Wanted: the closing piece for the left end of a robot's cleaning head, 10,000 a year. Use x outward from the head's middle, f rearward from its front and h up from its underside.

The head is 94 long and 67 high. The white hood that this piece continues covers it from h 14 up, with 2 mm walls, corner radii of 30 (top front) and 19 (top rear), and ends at x 94.8. Two bosses for 2.2 mm screws, driven from above, have their tops at h 48, x 87, f 22 and 83.

A separate door fills the lower rear corner: behind f 48.5 and below a line rising from h 36 there to h 45.5 at the rear, with a 21 mm corner radius. A brush latch 28.2 wide, centred at f 25, must pass below h 9 out to x 102.

The wheels reach x 125; stay inside them. The head bumps into furniture at 0.4 m/s with 6 kg behind it. Mould faces that slide shut must lean 3 degrees.

It has to look like part of the hood, take knocks of about 0.5 J, and leave room for a door and a latch. ABS, injection moulded with 2 mm walls, is tough enough and matches the hood.

The cap is a shallow shell from x 95 to 113.6, including a raised end panel of 0.6 mm, with which the end wall is 2.6 mm thick. Its outer edge is rounded by 5 mm, which spreads a blow. Two tabs about 2 mm thick reach inward over the bosses, so the screws go in from above and are hidden once the hood is on. Two thin ribs end in tongues that lie under the hood's edge and keep both surfaces level.

The door's opening is cut with 0.3 mm of clearance. Its edges lean 3 degrees, so the mould halves can close on each other there. A notch in the lower edge, 29.2 mm wide at the joint and slightly narrower outward, lets the latch pass. A side core forms the screw holes in the tabs.

The model, in CadQuery:

```python
"""Left cap. The head's left end, cut away for the mop's door. x is as in the brief; y is f - 186, and z is h + 24."""

import math
import cadquery as cq

WALL = 2.0
DRAFT = 0.6
SHUT_OFF = 3  # the lean of an edge along which the halves of a mould meet
GAP = 0.2  # lap joints and seams
SMALL_CLEAR = 2.5
HEAD_X, HEAD_FRONT, HEAD_REAR, HEAD_LOW, HEAD_TOP = 113, -186, -92, 24, 91
HEAD_R = dict(nose=30, back=19, chin=15)
CAP_X, CAP_R, SKIRT_Z = 95, 5, 38
END_PANEL = (5.5, 0.6)
BRUSH_Y = -161
ROLLER_Z = 40
DOOR_Y, DOOR_Z = -137.5, (60, 72)
TAB_Z = 72
TAB_X, TAB_YS, CAP_RIB_YS = 87, (-164, -103), (-153, -114)
DRIVE_TIP_L = 6
LATCH_BARB = 14.1


def slope(angle):
    return math.tan(math.radians(angle))


def poly(*corners):
    """A polygon through corners (u, v) or (u, v, radius)."""
    points = [c[:2] for c in corners]
    sketch = cq.Sketch().polygon(points + points[:1])
    for u, v, r in (c for c in corners if len(c) == 3):
        sketch = sketch.reset().vertices(cq.selectors.NearestToPointSelector((u, v, 0))).fillet(r)
    return sketch.reset()


def along_x(x):
    """A workplane at x; sketch in y and z"""
    return cq.Workplane("YZ", origin=(x, 0, 0))


def prism(sketch, start, end, draft=DRAFT):
    """The sketch drawn from start to end along x, narrowing by the draft."""
    return along_x(start).placeSketch(sketch).extrude(end - start, taper=draft)


def head_section(inset=0):
    """The head seen from its end, in y and z."""
    front, rear = HEAD_FRONT + inset, HEAD_REAR - inset
    bottom, top = HEAD_LOW + inset, HEAD_TOP - inset
    lean = lambda z: (z - SKIRT_Z) * slope(DRAFT)
    return poly(
        (front + lean(bottom), bottom, HEAD_R["chin"] - inset),
        (rear - lean(bottom), bottom, HEAD_R["chin"] - inset),
        (rear - lean(top), top, HEAD_R["back"] - inset),
        (front + lean(top), top, HEAD_R["nose"] - inset),
    )


PANEL_X = HEAD_X + END_PANEL[1]


def cap_form(inset):
    form = prism(head_section(inset), CAP_X, HEAD_X - inset).faces(">X").edges().fillet(CAP_R - inset)
    if not inset:
        form = form.union(prism(head_section(END_PANEL[0]), HEAD_X, PANEL_X, 20))
    return form


def door_outline(grow=0):
    return poly(
        (DOOR_Y - grow, 10),
        (-80, 10),
        (-80, DOOR_Z[1] + grow),
        (DOOR_Y - grow, DOOR_Z[0] + grow, 21 + grow),
    )


def door_plug(grow=0):
    """The room of the mop's door; it narrows inward"""
    return prism(door_outline(grow), PANEL_X, CAP_X, SHUT_OFF)


def cap_tab_holes():
    return (
        cq.Workplane("XY", origin=(0, 0, TAB_Z - 1))
        .pushPoints([(TAB_X, y) for y in TAB_YS])
        .circle(SMALL_CLEAR / 2)
        .extrude(WALL + 2)
    )


def end_cap():
    cap = cap_form(0).cut(cap_form(WALL))
    tabs = (
        along_x(HEAD_X - 1)
        .pushPoints([(y, TAB_Z + WALL / 2) for y in TAB_YS])
        .rect(8, WALL + 0.4)
        .extrude(TAB_X - 4 - (HEAD_X - 1), taper=DRAFT)
    )
    cap = cap.union(tabs).cut(cap_tab_holes())
    # ribs whose tongues lie under the head cover
    ribs = (
        along_x(HEAD_X)
        .pushPoints([(y, HEAD_TOP - 3.5) for y in CAP_RIB_YS])
        .rect(1.6, 7)
        .extrude(CAP_X - 2.7 - HEAD_X, taper=DRAFT)
    )
    room = cap_form(WALL / 2).union(prism(head_section(WALL + GAP), CAP_X, CAP_X - 2.7, 0))
    return cap.union(ribs.intersect(room))


def latch_notch():
    low, high = HEAD_LOW - 1, ROLLER_Z - 7
    return (
        along_x(CAP_X)
        .moveTo(BRUSH_Y, (low + high) / 2)
        .rect(2 * LATCH_BARB + 1, high - low + 1)
        .extrude(DRIVE_TIP_L + 1.5, taper=SHUT_OFF + 0.5)
    )


result = (
    end_cap()
    .cut(door_plug(0.3))
    .cut(latch_notch())  # lets the brush latch pass
)
```
